One of these stands at each side of a drone's camera and holds it at any angle its owner sets; the camera weighs 3.4 g and is accelerated at up to 76 m/s², and its side has an M2 thread at the pivot, 1 mm from this part across a spacer. Measured from the pivot, two plates 1.5 mm thick lie with their near faces 7.5 mm above and below, held apart by screwed posts; their front edges are 6.3 mm ahead, and each has a slot 1.55 mm wide and 7.16 mm long over its round ends, centred 1.6 mm behind. The lens reaches 9.7 mm ahead at its rim, which is 9 mm across there, and 10 mm at its glass, and deserves cover in a head-on knock, some cameras must sit 1.7 mm further back, and 20,000 pieces are needed a year.

At full thrust the craft accelerates at no more than 76 m/s², so 3.4 g of camera pulls only 0.26 N. Friction under the pivot screws can hold that, and 1.5 mm phenolic laminate, routed flat, is enough.

A tab at top and bottom fills the plates' slots. The shoulders beside the tabs are 15.08 mm apart, slightly more than the 15 mm between the plates, so the post screws clamp the cheek without fasteners of its own. Round reliefs in the inside corners let the plates seat fully.

The front bows out to 10.9 mm ahead of the pivot. A front 9.9 mm ahead would pass the rim of a level lens by 0.2 mm, but the domed glass would still stand 0.1 mm proud. The rim's edge is √(9.7² + 4.5²) = 10.7 mm from the pivot, so when tilted it would stand up to 0.8 mm proud, and the lens would strike a flat wall before the cheeks did. At 10.9 mm the cheeks cover the lens by 0.2 mm at its worst angle. Small horns lie 0.2 mm ahead of the plates' edges and back up the tabs in a frontal hit.

The pivot hole runs into a second seat 1.7 mm behind it. Two 4.4 mm holes save weight.

The model, in build123d:

```python
"""Cheek. Drawn flat: x runs aft, with the camera's pivot at x = -36; y runs up from the pivot."""

from build123d import *

PLATE_T = 1.5
POST_L = 15
M2_CLEAR = 2.2
CHEEK_PINCH = 0.08  # the shoulders are so much taller than the posts, so that the post screws clamp the cheeks between the plates
CHEEK_HORN, CHEEK_NOSE, CHEEK_HORN_L = -42.5, -46.9, 0.8  # the nose lies 0.2 ahead of the lens's rim at its worst tilt
CHEEK_BACK, CHEEK_WAIST = -29.5, -30.9
TAB_X, TAB_L, TAB_RELIEF = -34.4, 6, 0.6
CHEEK_WINDOW_X, CHEEK_WINDOW_Z, CHEEK_WINDOW_D = -40.5, 3.7, 4.4
PIVOT_X = -36
PIVOT_STEP = 1.7  # a second seat for the screw, for a longer lens, runs into the first

inner, outer = (POST_L + CHEEK_PINCH) / 2, POST_L / 2 + PLATE_T
tab_front, tab_back, horn = TAB_X - TAB_L / 2, TAB_X + TAB_L / 2, CHEEK_HORN - CHEEK_HORN_L
edge = [(horn, outer), (CHEEK_HORN, outer), (CHEEK_HORN, inner), (tab_front, inner), (tab_front, outer), (tab_back, outer), (tab_back, inner), (CHEEK_BACK, inner)]
with BuildPart() as cheek:
    with BuildSketch():
        with BuildLine():
            Polyline(*edge)
            Polyline(*[(x, -y) for x, y in edge])
            ThreePointArc((horn, outer), (CHEEK_NOSE, 0), (horn, -outer))
            ThreePointArc((CHEEK_BACK, inner), (CHEEK_WAIST, 0), (CHEEK_BACK, -inner))
        make_face()
        # Reliefs let the plates seat in the inside corners
        with Locations(*[(x, y) for x in (CHEEK_HORN + TAB_RELIEF, tab_front - TAB_RELIEF, tab_back + TAB_RELIEF) for y in (inner, -inner)]):
            Circle(TAB_RELIEF, mode=Mode.SUBTRACT)
        with Locations((PIVOT_X, 0), (PIVOT_X + PIVOT_STEP, 0)):
            Circle(M2_CLEAR / 2, mode=Mode.SUBTRACT)
    extrude(amount=PLATE_T)
    with Locations((CHEEK_WINDOW_X, CHEEK_WINDOW_Z), (CHEEK_WINDOW_X, -CHEEK_WINDOW_Z)):
        Hole(CHEEK_WINDOW_D / 2)

result = cheek.part
```
